The floating brush head of a robot vacuum is kept in by three identical stops, two over its front pins and one over its tail. That makes 150,000 a year.

Each stop is fitted from the belly onto a flat seat. Take the 2.05 mm pilot hole in that seat as datum. At the pins, a crosswise slot, 9 x 5.4 mm at its mouth, is centred 6.7 mm from the hole. A 5 mm ABS pin moves in it and must stop 1.2 mm below the seat. At the tail, the seat is a post whose edge is 4 mm from the hole, and a flat ABS tail beside it must stop at the same depth.

A jolt can put 15 N on one stop. The stop must not swing round its fixing. Room: 8.7 mm wide, 12 mm toward the slot, 2.65 mm behind.

One small plate serves all three places: 8.4 mm wide, 13.7 mm long and 2.2 mm thick, held by one thread-forming 2.6 mm screw.

On its underside is a step 5.1 mm wide and 1.2 mm high, centred 6.7 mm from the hole. The step does two jobs. Its face stops pin or tail at the required depth, and its sides sit in the slot, or against the post, so a single screw is enough to keep the plate from turning. The sides lean 10 degrees to find their way in.

Pin and tail are ABS and knock on it often, so I mould it in acetal, which wears little against ABS. At 15 N the section through the screw hole sees 15 x 6.7 / 4.5 = 22 MPa, well below acetal's strength.

The gate is on the free end, clear of seat and step.

The part in build123d (millimetres):

```python
"""Pivot block. Closes a slot of the chassis; its step lies in the slot and keeps it from turning."""

import math
from build123d import *

DRAFT = 0.6
BIG = (2.9, 9.5)
SMALL = (2.6, 8)
TINY = (2.2, 6.5)
CLEAR = {BIG: 3.3, SMALL: 3, TINY: 2.6}
HEAD_PIN_D = 5
BLOCK_REACH, BLOCK_W, BLOCK_T, BLOCK_STEP = 6.7, 8.4, 2.2, 1.2  # the blocks that keep pins and tail in


def outline(*corners):
    """A polygon of (x, y) or (x, y, radius) corners."""
    points, ends = [Vector(c[0], c[1]) for c in corners], []
    for k, corner in enumerate(corners):
        p = points[k]
        a, b = (points[k - 1] - p).normalized(), (points[(k + 1) % len(points)] - p).normalized()
        r, half = corner[2] if len(corner) > 2 else 0, math.radians(a.get_angle(b)) / 2
        ends.append((p + a * (r / math.tan(half)), p + (a + b).normalized() * (r / math.sin(half) - r), p + b * (r / math.tan(half))) if r else (p, None, p))
    edges = []
    for k, (start, middle, end) in enumerate(ends):
        if middle is not None:
            edges.append(Edge.make_three_point_arc(start, middle, end))
        if (ends[(k + 1) % len(ends)][0] - end).length > 1e-6:
            edges.append(Edge.make_line(end, ends[(k + 1) % len(ends)][0]))
    return upright(Face(Wire(edges)))


def upright(face):
    return face if face.normal_at().Z > 0 else -face


def rect(x0, x1, y0, y1, r=0):
    return outline((x0, y0, r), (x1, y0, r), (x1, y1, r), (x0, y1, r))


def box(at, w, h, r=0):
    return rect(at[0] - w / 2, at[0] + w / 2, at[1] - h / 2, at[1] + h / 2, r)


def disc(d, at=(0, 0)):
    return Pos(at[0], at[1]) * Face(Wire.make_circle(d / 2))


def prism(sketch, z0, z1, draft=DRAFT, on=Plane.XY):
    """The sketch at z0, extruded to z1 and narrowing that way by the draft."""
    solid = Solid.extrude(Pos(0, 0, z0) * sketch, (0, 0, z1 - z0))
    if draft:
        solid = solid.draft([f for f in solid.faces() if abs(f.normal_at().Z) < 0.01], Plane((0, 0, z0), z_dir=(0, 0, z1 - z0)), draft)
    return on.location * solid


def pad(sketches, z0, z1, draft=DRAFT, on=Plane.XY, mode=Mode.ADD):
    add([prism(s, z0, z1, draft, on) for s in (sketches if isinstance(sketches, list) else [sketches])], mode=mode)


def slab(sketches, z0, z1, on=Plane.XY):
    pad(sketches, z0, z1, 0, on)


def cut(sketches, z0, z1, on=Plane.XY):
    pad(sketches, z0, z1, 0, on, Mode.SUBTRACT)


with BuildPart() as p:
    slab(rect(-BLOCK_W / 2, BLOCK_W / 2, -BLOCK_REACH - 4.4, 2.6, 1), 0, BLOCK_T)
    pad(box((0, -BLOCK_REACH), BLOCK_W - 0.4, HEAD_PIN_D + 0.1), 0, -BLOCK_STEP, 10)
    cut(disc(CLEAR[SMALL] - 0.2), 0, BLOCK_T)

result = p.part
```
